Four of these brace the foot of an upright stand, so eight a year. The stand holds a sensing sleeve at an operator's shoulder, and he may be pushed against it.

The column is a steel tube, 76.2 mm outside, welded upright in the middle of a steel foot plate 480 × 290 × 6.35 mm with 5 mm corner radii. The gussets run from the column toward the plate's corners, 280 mm from the column's axis. Countersunk screws hold the plate at ±220 and ±60 mm from its centre lines; keep clear of them. A bracket on the column, 285 mm above the plate, is the next thing up.

Load: 150 N sideways, 1.49 m above the plate, from any direction. The stand lives indoors and is painted after welding.

At the foot the push is 150 × 1.49 = 224 N·m. The plate alone would bend at 224,000 / 1,949 = 115 MPa even if its whole 290 mm width worked, and round the tube it doesn't. The gussets carry that moment out to the corners.

Each is a flat triangle in S235, laser cut from 4.76 mm plate, the same steel as its neighbours so that it welds without trouble. It is 160 mm high. On edge, one gusset alone would take the full moment at 224,000 / 20,309 = 11 MPa, so the thickness is chosen for welding rather than strength.

It runs 234 mm out and stops about 6 mm short of the rounded corner, which leaves room to end the weld. Both tips are cut blunt at 3 mm, since a sharp tip would burn away. The inner corner is left square, so the column's own weld must be interrupted there.

CAD program (FreeCAD, mm):

```python
"""Stand gusset, drawn flat: x runs outward from the column's surface, y up from the top of the foot plate, and z through the thickness."""

import math
import FreeCAD as App
import Part
from FreeCAD import Vector

GUSSET_TOE = 3
STAND_D = 76.2
STAND_FOOT = (480, 290)
STAND_GUSSET_H = 160
STAND_GUSSET_T = 4.76


def gusset_corners(reach, height):
    return [(0, 0), (reach, 0), (reach, GUSSET_TOE), (GUSSET_TOE, height), (0, height)]


corners = gusset_corners(round(math.hypot(*STAND_FOOT) / 2 - STAND_D / 2) - 8, STAND_GUSSET_H)
thickness = STAND_GUSSET_T

points = [Vector(x, y, 0) for x, y in corners]
profile = Part.Face(Part.makePolygon(points + points[:1]))
piece = profile.extrude(Vector(0, 0, thickness))

result = piece
Part.show(result)
```
